Old pipes send rust and grit into our toilet fill valve. We need a strainer in its inlet that a plumber can remove from below once the supply line is off.

Measure from the stop shoulder inside the inlet, which faces the incoming water. The shoulder is 0.6 mm wide, inside a 16.6 mm bore. That bore stays parallel for 3 mm upstream, then opens evenly to 17.2 mm at the mouth, 18 mm from the shoulder. Nothing may project from the mouth, where the supply line seals.

Downstream, the smallest plain hole is 1.2 mm. The valve must still pass 6 L/min at 0.1 MPa, and the supply reaches 1.03 MPa at up to 45 °C. The strainer must not drop out when the line is disconnected. Make 300,000 a year.

The flow presses a flat disc against the shoulder, so the disc needs holding only when the water is off. Four spring fingers do that: their crests stand at 8.7 mm radius in a bore of about 8.4 mm there. They are ramped both ways, for pushing in and pulling out.

Ten slots 0.5 mm wide stop any grain that could block a 1.2 mm hole. Together they leave 51 mm² open, over four times the 12 mm² that 6 L/min needs through one orifice. They don't stop every flake of rust: the longest run 6 mm on each side of the spine, so a flake under 0.5 mm thick can slip through edgewise and still cover a 1.2 mm hole. Cross bars 0.6 mm wide, parallel to the spine, must cut the slots into openings 1 mm long. These measure 1.1 mm corner to corner, too little for such a flake, and about 64 of them leave 32 mm² open, still over twice the 12 mm².

A 1.5 mm spine crosses the slats and backs them against the flow. It continues as a 6 mm wide tab that ends 0.5 mm inside the mouth, within reach but clear of the supply seal.

The whole piece is one PP injection moulding. Slots and fingers lie along the mould's pull, so it needs no slides.

The model, in FreeCAD:

```python
"""Filter. A slotted disc, which the flow holds on a shoulder (z = 0); its pull tab reaches the mouth of the shank."""

import math

import FreeCAD as App
import Part
from FreeCAD import Vector

FINE_DRAFT = 0.6
PLAY = 0.2
FILTER_SEAT_R, FILTER_Z, FILTER_T, FILTER_RIM = 8.3, 18, 1.5, 1.2
FILTER_SLOTS, FILTER_SLOT, FILTER_PITCH = 10, 0.5, 1.3
FILTER_R = FILTER_SEAT_R - PLAY / 2
PULL_W, PULL_T, PULL_L, SPINE_H = 6, 1.5, FILTER_Z - 0.5, 4
FINGERS, FINGER_ARC, FINGER_L, FINGER_T, FINGER_R, FINGER_RAMP = 4, 50, 8, 0.9, 8.7, 1.5


def turned(*outline, arc=360):
    """An (r, z) outline revolved about Z."""
    points = [Vector(r, 0, z) for r, z in outline]
    face = Part.Face(Part.makePolygon(points + points[:1]))
    return face.revolve(Vector(0, 0, 0), Vector(0, 0, 1), arc)


screen, tip = FILTER_R - FILTER_RIM, -FINGER_L - FINGER_RAMP
strainer = turned((0, 0), (FILTER_R - 0.1, 0), (FILTER_R, -FILTER_T), (0, -FILTER_T))
bars = []
for i in range(FILTER_SLOTS):
    y = (i - (FILTER_SLOTS - 1) / 2) * FILTER_PITCH
    corner = Vector(-screen, y - FILTER_SLOT / 2, -FILTER_T)
    bars.append(Part.makeBox(2 * screen, FILTER_SLOT, FILTER_T, corner))
slots = (
    Part.makeCylinder(screen, FILTER_T, Vector(0, 0, -FILTER_T))
    .cut(Part.makeBox(PULL_T, 2 * screen, FILTER_T, Vector(-PULL_T / 2, -screen, -FILTER_T)))
    .common(Part.makeCompound(bars))
)
strainer = strainer.cut(slots)

# A spine backs the slats and carries the tab
for half, z in ((screen, -SPINE_H), (PULL_W / 2, -PULL_L)):
    height = -FILTER_T - z
    inset = height * math.tan(math.radians(FINE_DRAFT))
    x, x2, y2 = PULL_T / 2, PULL_T / 2 - inset, half - inset
    rib = Part.makeWedge(-x, 0, -half, -y2, -x2, x, height, half, y2, x2)
    # The wedge narrows along its own Y, which is turned to point down
    rib.Placement = App.Placement(Vector(0, 0, -FILTER_T), App.Rotation(Vector(1, 0, 0), -90))
    strainer = strainer.fuse(rib)

# Spring fingers, drawn as moulded: their crests bear on the bore, and are ramped both ways
finger = turned((FILTER_R, -FILTER_T), (FINGER_R, -FINGER_L), (FINGER_R - 0.4, tip), (FINGER_R - FINGER_T, tip),
                (FINGER_R - FINGER_T - 0.1, -FINGER_L), (FILTER_R - FINGER_T, -FILTER_T), arc=FINGER_ARC)
for i in range(FINGERS):
    angle = 180 / FINGERS - FINGER_ARC / 2 + i * 360 / FINGERS
    strainer = strainer.fuse(finger.rotated(Vector(0, 0, 0), Vector(0, 0, 1), angle))

result = strainer.removeSplitter()
Part.show(result)
```
